We need 1,320,000 of these a year: the sheets that stack into a 23.1 mm long stator core for a servo motor.

Dimensions are from the shaft axis. A ten-pole magnet rotor, 44.2 mm across, turns inside with 0.4 mm of air all round. An aluminium frame with a 71.91 mm bore is shrunk on the outside, and a 2 mm wide key lies between them from radius 35 to 37, at 0°. The core stands out of the frame at both ends, where the motor's two brackets centre on it with 72.02 mm bores. Twelve coils are wound in place through the bore, each of 64 turns of wire 0.62 mm over its enamel. Paper 0.25 mm thick lines the slots and their mouths, and the winding needle needs a 1.6 mm way. An insulator at each end has three 1.56 mm pegs at radius 34, at 60°, 180° and 300°, to be held by a press fit.

The field alternates at 250 Hz at rated speed. The stack must hold together before it reaches the frame.

At 250 Hz eddy currents call for thin sheet, so this is M270-35A, 0.35 mm thick, stamped in a progressive die.

It is one closed ring, stamped 72.2 mm outside and 45 mm inside, so the bore has no joints. Twelve teeth are 5.6 mm wide. Once ground, the ring behind the slots is 2.7 mm at its thinnest, close to half a tooth, since a tooth's flux splits two ways there. The slot mouths are 2.6 mm; with paper on both sides 2.1 mm stays open for the needle.

Six half-sheared buttons, 1.5 mm across and 0.2 mm high, lock each sheet to the next in the die. If every sheet had them, each pack would lock to the next as well, so the die punches them right through, as 1.5 mm holes, in the end sheet of each pack, one in 66. That is the end the buttons point to: the holes take the last buttons, and nothing stands out beyond. Six shallow grooves outside take welds below the surface, so the pack can be ground to fit the frame and brackets. The sheet has 0.1 mm a side of stock for that: if it were stamped at the finished 72 mm, grinding 0.05 mm a side off it would lose the whole 0.09 mm of shrink fit. The welded pack is ground from 72.2 mm to 72 mm. Buttons, grooves, key notch and the 1.5 mm peg holes all lie on tooth centre lines, away from the thin places behind the slots.

CAD program (build123d, mm):

```python
"""Stator lamination."""

import math
from build123d import *

TEETH, CORE_D, BORE_D = 12, 72, 45
GRIND_STOCK = 0.1  # a side; the welded pack is ground to CORE_D
SHEET_T = 0.35
TOOTH_W, SHOE_BACK, YOKE_FACE, SLOT_MOUTH, SLOT_CORNER = 5.6, 23.5, 32.2, 2.6, 0.4
WELD_GROOVE_D, WELD_GROOVE_R = 2.4, 36.5
INTERLOCK_D, INTERLOCK_H, INTERLOCK_R = 1.5, 0.2, 28
PACK_END = False  # True draws the end sheet of a pack, one in 66
PEG_HOLE = 1.5
PEG_R = 34
PEG_ANGLES = (60, 180, 300)
CORE_KEY_W = 2
CORE_KEY_R = 35
CORE_KEYWAY_W, CORE_KEYWAY_R = CORE_KEY_W + 0.05, CORE_KEY_R + CORE_KEY_W + 0.15


def polar(r, angle, about=(0, 0)):
    return (about[0] + r * math.cos(math.radians(angle)), about[1] + r * math.sin(math.radians(angle)))


def ring_of(r, angles):
    return [polar(r, a) for a in angles]


TOOTH_ANGLES = [k * 360 / TEETH for k in range(TEETH)]
SLOT_ANGLES = [a + 180 / TEETH for a in TOOTH_ANGLES]
WELD_GROOVES, INTERLOCKS = ring_of(WELD_GROOVE_R, TOOTH_ANGLES[1::2]), ring_of(INTERLOCK_R, TOOTH_ANGLES[1::2])
INSULATOR_PEGS = ring_of(PEG_R, PEG_ANGLES)


def profile(corners, plane=Plane.XZ):
    """A polygon through (u, v) or (u, v, corner radius), laid on the plane."""
    with BuildSketch() as flat:
        with BuildLine():
            Polyline(*[c[:2] for c in corners], close=True)
        make_face()
        for c in corners:
            if len(c) == 3:
                fillet(flat.vertices().sort_by_distance((*c[:2], 0))[0], c[2])
    face = flat.face()
    return plane * (face if face.normal_at().Z > 0 else -face)


def pegs(places, z0, r0, z1, r1=None):
    """Upright cones or cylinders at the places, r0 at height z0 and r1 at z1."""
    (z0, r0), (z1, r1) = sorted([(z0, r0), (z1, r1 or r0)])
    one = Solid.make_cylinder(r0, z1 - z0) if r0 == r1 else Solid.make_cone(r0, r1, z1 - z0)
    return [Pos(*p, z0) * one for p in places]


def slot_corners(inset=0.0):
    """One slot, lying along +x between two teeth, open into the bore."""
    beside = lambda x: polar(TOOTH_W / 2 + inset, 90 - 180 / TEETH, polar(x, -180 / TEETH))
    pitch, shoe, yoke, mouth = math.radians(180 / TEETH), SHOE_BACK + inset, YOKE_FACE - inset, SLOT_MOUTH / 2 - inset
    lower = [((shoe - mouth * math.sin(pitch)) / math.cos(pitch), -mouth), beside(shoe), beside(yoke)]
    corners = [*lower, (yoke / math.cos(pitch), 0), *[(x, -y) for x, y in lower[::-1]]]
    return [(BORE_D / 2 - 1.5, -mouth), *[c if inset else (*c, SLOT_CORNER) for c in corners], (BORE_D / 2 - 1.5, mouth)]


KEY_NOTCH = [(x, side * CORE_KEYWAY_W / 2) for x, side in ((CORE_KEY_R, 1), (CORE_KEY_R, -1), (CORE_KEYWAY_R, -1), (CORE_KEYWAY_R, 1))]

with BuildPart() as part:
    with BuildSketch():
        Circle(CORE_D / 2 + GRIND_STOCK)
        Circle(BORE_D / 2, mode=Mode.SUBTRACT)
        with PolarLocations(0, TEETH, SLOT_ANGLES[0]):
            add(profile(slot_corners(), Plane.XY), mode=Mode.SUBTRACT)
        with Locations(WELD_GROOVES):
            Circle(WELD_GROOVE_D / 2, mode=Mode.SUBTRACT)
        with Locations(INSULATOR_PEGS):
            Circle(PEG_HOLE / 2, mode=Mode.SUBTRACT)
        add(profile(KEY_NOTCH, Plane.XY), mode=Mode.SUBTRACT)
    extrude(amount=SHEET_T)
    if PACK_END:
        # Holes, which take the last buttons and keep the pack off the next one
        add(pegs(INTERLOCKS, 0, INTERLOCK_D / 2, SHEET_T), mode=Mode.SUBTRACT)
    else:
        # Half-sheared interlocks, by which the die stacks the sheets into a pack
        add(pegs(INTERLOCKS, SHEET_T, INTERLOCK_D / 2, SHEET_T + INTERLOCK_H))
        add(pegs(INTERLOCKS, 0, INTERLOCK_D / 2, INTERLOCK_H), mode=Mode.SUBTRACT)

result = part.part
```
